- Keeps a glass objective lens on its seat in an opera glass.
- Datum z = 0: the lens's flat back, positive toward the eye.
- Lens: Ø25, 7 g. The light leaving it comes through a Ø22.5 opening in front and narrows toward the eye.
- Cell: M26 x 0.5 female thread from z = -0.8 to its open end at z = 1.94.
- It must press lightly and evenly, go in from the eye side with a flat key, and come out again for cleaning.
- It lies in the light path, so it must not glare.
- Two per pair of glasses, 600 a year.

A plain threaded ring does this job. It is turned from C360 brass bar with an M26 x 0.5 thread and is 2 mm long, which gives four pitches and ends practically level with the cell.

The bore is Ø24. That leaves a 0.5 mm wide band bearing on the margin of the Ø25 lens, and it stays outside the light from the Ø22.5 opening. The ring is then 1 mm thick radially, thread included.

One cut across the rear face, 1 mm wide and 0.6 mm deep, makes two opposite slots for the key. A 0.3 mm chamfer on the leading edge helps the fine thread to start. The ring is blackened, because its bore faces the light.

The model, in FreeCAD:

```python
"""Objective retainer."""

import FreeCAD as App
import Part
from FreeCAD import Vector

EDGE = 0.3  # chamfers
KEY_SLOT_W = 1
KEY_SLOT_H = 0.6
BEZEL_D = 35
CELL_THREAD = 26
CELL_RING_BORE = 24
CELL_RING_L = 2


def slot(z, width=KEY_SLOT_W, depth=KEY_SLOT_H):
    """A slot along y across the end face at z."""
    return Part.makeBox(
        width, BEZEL_D, 2 * depth, Vector(-width / 2, -BEZEL_D / 2, z - depth)
    )


thread = CELL_THREAD
opening = CELL_RING_BORE
length = CELL_RING_L

ring = Part.makeCylinder(thread / 2, length)
bottom_edges = [e for e in ring.Edges if e.CenterOfMass.z < EDGE]
ring = ring.makeChamfer(EDGE, bottom_edges)
ring = ring.cut(Part.makeCylinder(opening / 2, length + 2, Vector(0, 0, -1)))
ring = ring.cut(slot(length))

result = ring
Part.show(result)
```
